A hydraulic cylinder helps to hold up a ride arm. Its two eyes, 48 mm wide with 50 mm swivel bearings, each need a pin, and one design should serve both.

At the rear, the pin stands out of a casting. Measured inward from the underside of the pin's head, the eye and its 0.5 mm gaps take 49 mm, then comes a 50 mm bore, 61 mm deep. At the front there is a fork: an outer lug of 28 mm, a gap of 56, then a seat of 23 mm in the inner lug, and behind it a run-out 54 mm wide and 6 mm deep. In both places an M12 thread lies on the axis, from 110 mm inward at the rear and from 113 mm at the front.

The cylinder pulls with up to 87 kN, and the eyes turn back and forth all day. Technicians must be able to draw the pin from outside. Twenty-four a year.

The rear place decides the strength, because the pin is held at one end only. The pull acts 24.5 mm outside the casting: 87 kN × 24.5 mm = 2.1 kNm. A 50 mm pin with a 13 mm hole then sees about 175 MPa. That changes with every stroke, so I choose 42CrMo4, turned from bar and hardened.

The shank is 49.96 mm in diameter, so it slides into a 50 mm bore by hand, and 110 mm long, which suits both places. A head of 68 mm, 10 mm thick, keeps the eye or lug from wandering outward.

One long M12 screw through the middle holds the pin, and no cross hole weakens it at the bending point. A 1 mm chamfer leads the end into the far seat.

A pin that sticks can't be driven out from behind, as both seats are blind. Behind the head there is 0.5 mm at the rear and nothing at the front, too little for a puller's claws. So the head's outer face has two M8 threads to pull by, 16 mm deep, 17 mm to either side of the axis, cut before the pin is hardened. They clear the M12 screw's 18 mm head by 4 mm, and their holes end 38 mm short of the bending point at the rear.

The part in build123d (millimetres):

```python
"""Pivot pin. The underside of its head lies on z = 0, and the shank runs inward along -z."""

import math
from build123d import *

PLAY = 0.04
PIN_D = 50
PIN_LENGTH = 110


def up(z, x=0, y=0):
    return Plane((x, y, z), (1, 0, 0), (0, 0, 1))


def rounded_path(points, radii, close=False):
    """Straights through the points, with an arc of the given radius at each corner."""
    points, legs = [Vector(p) for p in points], []
    for k, (p, r) in enumerate(zip(points, radii)):
        if not r:
            legs.append([p])
            continue
        a, b = (points[k - 1] - p).normalized(), (points[(k + 1) % len(points)] - p).normalized()
        half = math.radians(a.get_angle(b)) / 2
        legs.append([p + a * (r / math.tan(half)), p + (a + b).normalized() * (r / math.sin(half) - r), p + b * (r / math.tan(half))])
    edges = []
    for k, leg in enumerate(legs):
        if len(leg) == 3:
            edges.append(Edge.make_three_point_arc(*leg))
        if close or k + 1 < len(legs):
            edges.append(Edge.make_line(leg[-1], legs[(k + 1) % len(legs)][0]))
    return Wire(edges)


def outline(points):
    """A sketch through corners (x, y) or (x, y, radius)."""
    return Face(rounded_path([p[:2] for p in points], [p[2] if len(p) > 2 else 0 for p in points], close=True))


def turned(plane, profile, mode=Mode.ADD):
    """A profile of (radius, height) revolved about the plane's normal."""
    revolve(plane * (Plane.XZ * outline(profile)), Axis(plane.origin, plane.z_dir), mode=mode)


r = (PIN_D - PLAY) / 2
with BuildPart() as pin:
    turned(up(0), [(6.5, -PIN_LENGTH), (r - 1, -PIN_LENGTH), (r, 1 - PIN_LENGTH), (r, 0), (34, 0), (34, 9), (33, 10), (6.5, 10)])
    for x in (-17, 17):  # M8 threads, 16 deep, to pull the pin out by
        turned(up(10, x), [(0, -20.5), (3.4, -18.5), (3.4, -16), (4, -16), (4, 0), (0, 0)], Mode.SUBTRACT)

result = pin.part
```
